A spindle that turns at up to 6,000 rpm stands on a 20 mm aluminium plate, 69 mm above a 4 mm steel base. Two identical upright members join plate and base into a stiff box. Please design that member.

It stands between two cross members whose faces are 536 mm apart. Plate and base both have clearance holes for M6 on its centre line, 70 and 230 mm either side of the middle. The drive unit weighs at most 16 kg and shakes at up to 100 Hz, so stiffness matters more than strength. A fitter's hand has to pass through the middle, just above the base, to change a belt: allow 90 × 45 mm. It is dry in there. With two per machine we need 120 a year.

Stiffness between two plates comes from a full-height wall, tied to both at short intervals. The web is milled from 6061 flat bar, 12 mm thick and exactly 69 mm high, since its height sets the plate's level. At 535 mm long it leaves half a millimetre at each end, so the cross members never hold it off its seats.

Top and bottom edges each have four M6 threads, 18 mm deep, in line with the holes in plate and base. In aluminium that is three diameters of thread.

The hand's opening is an arch 100 mm wide and 48 mm high, with 10 mm corners, cut from the lower edge. Above it 21 mm of height remain. Even with the whole 160 N of the drive in the middle of that 100 mm span, the stress is 4,000 / 882 = 4.5 MPa. The nearest threads stand 17 mm beside the arch.

The part in FreeCAD (millimetres):

```python
"""Drive web."""

import math
import FreeCAD as App
import Part
from FreeCAD import Vector

FOOT_H, FOOT_NUT_H = 15, 4
BASE_T = 4
BASE_Z = FOOT_H + FOOT_NUT_H
FLOOR_Z = BASE_Z + BASE_T
PLATE_Z, PLATE_L = 92, 560
FRAME_T, FRAME_H, FRAME_THREAD_L = 12, PLATE_Z - FLOOR_Z, 18
WEB_L, WEB_SCREW_XS, WEB_ARCH_W, WEB_ARCH_H = PLATE_L - 2 * FRAME_T - 1, (-230, -70, 70, 230), 100, 48  # a hand passes the arch, to lift the belt onto the spindle's pulley
ARCH_R = 10
PITCH = {6: 1}
TAP_DRILL = {6: 5}
DRILL_POINT = 140


def point_of(drill):
    return drill / 2 / math.tan(math.radians(DRILL_POINT / 2))


def tapped(d, depth):
    """Blind threads, drilled three pitches deeper than they are tapped."""
    drill, floor = TAP_DRILL[d], depth + 3 * PITCH[d]
    down = Vector(0, 0, -1)
    thread = Part.makeCylinder(d / 2, depth, Vector(0, 0, 0), down)
    bore = Part.makeCylinder(drill / 2, floor - depth, Vector(0, 0, -depth), down)
    point = Part.makeCone(drill / 2, 0, point_of(drill), Vector(0, 0, -floor), down)
    return thread.multiFuse([bore, point])


web = Part.makeBox(WEB_L, FRAME_T, FRAME_H, Vector(-WEB_L / 2, -FRAME_T / 2, 0))

arch = Part.makeBox(WEB_ARCH_W, 2 * FRAME_T, 2 * WEB_ARCH_H, Vector(-WEB_ARCH_W / 2, -FRAME_T, -WEB_ARCH_H))
arch = arch.makeFillet(ARCH_R, [e for e in arch.Edges if e.BoundBox.YLength > FRAME_T])
web = web.cut(arch)

top_hole = tapped(6, FRAME_THREAD_L)
bottom_hole = top_hole.rotated(Vector(0, 0, 0), Vector(1, 0, 0), 180)
for x in WEB_SCREW_XS:
    web = web.cut(top_hole.translated(Vector(x, 0, FRAME_H)))
    web = web.cut(bottom_hole.translated(Vector(x, 0, 0)))

result = web
Part.show(result)
```
